For a stepper motor with 200 full steps a turn and two phases, design the sheet from which the rotor's cores are stacked. There are four cores of 17 mm, with 132 of these sheets in a motor, so 2.64 million a year. Each core is 33 of these sheets and, on the side where their pegs stand out, one end sheet from the same 0.5 mm strip. The end sheet is a part of its own, with openings right through it for the last pegs.

The stator round it has a Ø52 mm bore and eight poles with six teeth each, 7° apart and 1.2 mm wide at the tip. The air gap is to be 0.1 mm. Stator sheets come from 0.5 mm electrical steel strip, and what falls out of their bore is otherwise scrap.

The cores are pressed on a knurled shaft seat of Ø20.04 mm. Ring magnets, 49 mm outside and 21 mm inside, lie against the cores' faces and send their flux along the shaft's axis into the sheets. Together the cores pass 8.5 N·m to the shaft. A core must hold together as a unit before it is pressed on, with its teeth in line.

Two phases give four steps for each tooth pitch, so 200 steps need 50 teeth, 7.2° apart. With 0.1 mm of air the outside is Ø51.8 mm. That fits inside the stator's bore, so each sheet is blanked from the stator sheet's scrap, in the same 0.5 mm strip and the same progressive die.

The tooth tips are 1.2 mm wide, like the stator's, so the two match in width. They line up only nearly, since the stator's teeth are 7° apart and these 7.2°: when a pole's six teeth face six of the rotor's, the outermost are 0.5° off, or 0.23 mm. The gaps between them are 1.3 mm deep. They narrow to 0.8 mm at the floor, which makes each tooth wider at its root, where it carries the most flux.

The bore is 20 mm, for a press fit on the 20.04 mm seat. Five half-sheared pegs, Ø2.5 mm and 0.3 mm high, lock each sheet into the next. The last ones end inside the 0.5 mm end sheet, so nothing stands out of the core's face. They stand on an 18 mm radius, well inside the teeth. Five divides into fifty, so the pegs are exactly ten teeth apart, and a sheet turned by one peg still has its teeth in line.

The model, in build123d:

```python
"""Rotor lamination."""

from math import cos, radians, sin
from build123d import *

SHEET = 0.5
BORE_D, TOOTH_TIP, TOOTH_LAND, TOOTH_DEPTH = 52, 1.2, 0.35, 1.3
GAP_FLOOR, GAP_RADIUS = 0.8, 0.25
DIMPLE_D = 2.5
DIMPLE_HEIGHT = 0.3
AIR_GAP = 0.1
ROTOR_D = BORE_D - 2 * AIR_GAP
ROTOR_TEETH = 50
ROTOR_BORE = 20
ROTOR_DIMPLES, ROTOR_DIMPLE_CIRCLE = 5, 18


def turned(point, degrees):
    """A point of the cross-section, turned about the shaft."""
    c, s = cos(radians(degrees)), sin(radians(degrees))
    return (point[0] * c - point[1] * s, point[0] * s + point[1] * c)


ROTOR_DIMPLE_POINTS = [turned((ROTOR_DIMPLE_CIRCLE, 0), k * 360 / ROTOR_DIMPLES) for k in range(ROTOR_DIMPLES)]
ROTOR_PITCH = 360 / ROTOR_TEETH
UPRIGHT = (Align.CENTER, Align.CENTER, Align.MIN)


def gap_corners(diameter, pitch, way, past=1):
    """The gap between two teeth, about the x axis, from past their tips; way is 1 in a bore and -1 on a rim."""
    tip = diameter / 2
    half = (radians(pitch) * tip - TOOTH_TIP) / 2
    lower = [(tip - way * past, -half, 0), (tip + way * TOOTH_LAND, -half, 0), (tip + way * TOOTH_DEPTH, -GAP_FLOOR / 2, GAP_RADIUS)]
    return (lower + [(x, -y, radius) for x, y, radius in reversed(lower)])[::way]


def outline(corners):
    """A sketch through corners (x, y, radius)."""
    with BuildSketch() as sketch:
        Polygon(*[(x, y) for x, y, _ in corners], align=None)
        for size in sorted({radius for _, _, radius in corners if radius}):
            spots = [Vector(x, y) for x, y, radius in corners if radius == size]
            fillet([v for v in sketch.vertices() if any((Vector(v) - spot).length < 1e-4 for spot in spots)], size)
    return sketch.sketch


def rotor_section():
    with BuildSketch() as section:
        Circle(ROTOR_D / 2)
        Circle(ROTOR_BORE / 2, mode=Mode.SUBTRACT)
        with PolarLocations(0, ROTOR_TEETH):
            add(outline(gap_corners(ROTOR_D, ROTOR_PITCH, -1)), mode=Mode.SUBTRACT)
    return section.sketch


section = rotor_section()
dimple_points = ROTOR_DIMPLE_POINTS

with BuildPart() as sheet:
    extrude(section, SHEET)
    with Locations(*dimple_points):
        Cylinder(DIMPLE_D / 2, DIMPLE_HEIGHT, align=UPRIGHT, mode=Mode.SUBTRACT)
        with Locations((0, 0, SHEET)):
            Cylinder(DIMPLE_D / 2, DIMPLE_HEIGHT, align=UPRIGHT)

result = sheet.part
```
